- Gathers the light of twelve LEDs in an underwater lamp, and clamps their circuit board to the cooled mount behind it.
- Board: 46 mm across. LEDs stand on a 17.5 mm radius, every 30°, the first at 15°; each needs a 6 mm clear circle.
- Live copper reaches 21 mm from the centre. Only the bare edge outside it may be touched.
- Two M2.5 x 12 screws at 10 mm radius, at 90° and 270°, pass through 2.7 mm holes in the board (1.6 mm) into the mount.
- The dome leaves a 48 mm circle around this piece.
- Dry air inside the lamp, warm board; 600 a year.

One piece has to shine, clamp and stay off live copper. A polished disc of 6061-T6 can do all three, and turning suits its round form.

It is 46 mm across, like the board, and 5 mm thick. The screws pull near the centre while contact is at the edge, so the disc must be stiff enough to carry their force outward.

The back is relieved by 0.6 mm inside a 43 mm circle. This leaves a rim 1.5 mm wide, 1.2 mm of it inside the chamfer, which bears only on bare board. The screws leave the disc 0.15 mm of play and the board 0.1 mm, 0.25 mm together, and the rim clears the copper by 0.5 mm. A 42.4 mm relief would clear it by only 0.2 mm, and the rim could reach 0.05 mm over live copper.

The LEDs stand 1.75 times as far out as the screws, so there the disc's turning adds to its shift: 0.25 x √(1 + 1.75²) = 0.5 mm. The LED holes are 7.2 mm, which leaves 0.6 mm round each clear circle. Holes of 6.4 mm would leave 0.2 mm, and their edges could reach 0.3 mm into the clear circles.

Each LED looks through its 7.2 mm hole, opened by a 90° countersink, 0.7 mm deep, to 8.6 mm at the front. Neighbouring holes are 9.06 mm apart, so almost 0.5 mm of metal remains between the cups. The screw holes are 2.8 mm, and the middle is open, 14 mm across.

CAD program (CadQuery, mm):

```python
"""Reflector."""

import cadquery as cq

SIDES = (1, -1)
LED_COUNT, LED_R, LED_BOARD_D, LED_SCREW_R, REFLECTOR_T = 12, 17.5, 46, 10, 5

LED_SCREWS = [(0, s * LED_SCREW_R) for s in SIDES]
REFLECTOR_RELIEF = (43, 0.6)  # only its rim bears on the board, outside all live copper however far the screws let both shift

result = (
    cq.Workplane("XY")
    .circle(LED_BOARD_D / 2)
    .extrude(REFLECTOR_T)
    .edges("%CIRCLE")
    .chamfer(0.3)
    .faces("<Z")
    .workplane(origin=(0, 0, 0))
    .hole(*REFLECTOR_RELIEF)
    .faces(">Z")
    .workplane(origin=(0, 0, 0))
    .hole(14)
    .faces(">Z")
    .workplane(origin=(0, 0, 0))
    .polarArray(LED_R, 180 / LED_COUNT, 360, LED_COUNT)
    .cskHole(7.2, 8.6, 90)
    .faces(">Z")
    .workplane(origin=(0, 0, 0))
    .pushPoints(LED_SCREWS)
    .hole(2.8)
)
```
